Design the conducting cage of an induction motor's rotor. The motor has two poles, runs on 50 Hz mains and must give 0.5 N m at 2,800 rpm to a vacuum pump.

- The cage is formed inside a finished stack of steel sheets, 57.4 mm in diameter and 35 mm long, with a 20 mm bore.
- The stack has 18 closed slots, evenly spaced and parallel to the axis. Each is 5 mm wide at 25.2 mm radius and 3.5 mm wide at 21 mm radius, with round ends: 32.8 mm² in section.
- The bars must be joined at both ends of the stack.
- Beyond the stack, the shaft's collar is 22 mm in diameter and the stator's end turns begin at 30 mm radius. The nearer bearing is 30 mm from the stack's face.
- The rotor is balanced afterwards, and the cage must offer a place for the weight.

3,000 rotors are made a year, for use at up to 50 °C ambient.

Closed slots can't take bars and rings in one piece unless the metal is poured in, so the cage is die-cast straight into the stack. A380 casts well but conducts worse than pure aluminium. The slots fix the bars, so the end rings have to keep the resistance down.

In a two-pole cage of 18 bars a ring carries 1 / (2 x sin 10°) = 2.9 times a bar's current. Each ring has about 185 mm², 5.7 times a bar's section, so its current density is half the bar's. I expect 0.5 N m at 2,800 rpm, to be tested.

The rings run from 12 to 28.2 mm radius, which leaves 1 mm to the shaft's collar and 1.8 mm to the end turns. They stand 15 mm out from the stack, half the way to the nearer bearing.

A solid ring of that size would shrink and leave pores in its middle. A 5 mm wide groove in the outer face keeps the walls between 4.7 and 5.6 mm, and takes the balancing weight.

CAD program (build123d, mm):

```python
"""Cage. A groove in each end ring keeps its walls even, and takes the balancing weight."""

import math
from build123d import *

CORE_L = 35
BARS, BAR_ENDS = 18, ((25.2, 5), (21, 3.5))  # pear-shaped bars: place and diameter of each end
END_RING_IN, END_RING_OUT, END_RING_T, END_RING_WALL = 12, 28.2, 15, 5.6  # sized for the die-casting alloy: 38 ohm referred, 0.5 N m at 2800 rpm


def polar(r, angle):
    return (r * math.cos(math.radians(angle)), r * math.sin(math.radians(angle)))


def turned(*profile):
    """A solid about z through (radius, z)."""
    with BuildPart() as p:
        with BuildSketch(Plane.XZ):
            Polygon(*profile, align=None)
        revolve(axis=Axis.Z)
    return p.part


def cage_bars():
    (far, wide), (near, narrow) = BAR_ENDS
    turn = 90 + math.degrees(math.asin((wide - narrow) / 2 / (far - near)))
    flank = [Vector(r, 0) + polar(d / 2, turn) for r, d in BAR_ENDS]
    with BuildSketch() as bar:
        with BuildLine():
            RadiusArc((far + wide / 2, 0), flank[0], -wide / 2)
            Line(*flank)
            RadiusArc(flank[1], (near - narrow / 2, 0), -narrow / 2)
            mirror(about=Plane.XZ)
        make_face()
    with BuildSketch() as s, PolarLocations(0, BARS):  # without skew
        add(bar.sketch)
    return s.sketch


a, b, t, wall = END_RING_IN, END_RING_OUT, -END_RING_T, END_RING_WALL
with BuildPart() as p:
    add(turned((a, 0), (a + 0.6, t), (a + wall - 0.3, t), (a + wall, -wall), (b - wall, -wall), (b - wall + 0.3, t), (b - 0.4, t), (b, 0)))
    fillet(p.edges().filter_by_position(Axis.Z, -wall - 0.1, 0.1 - wall).filter_by(GeomType.CIRCLE), 1.5)
    mirror(about=Plane.XY.offset(CORE_L / 2))
    extrude(cage_bars(), CORE_L, dir=(0, 0, 1))

result = p.part
```
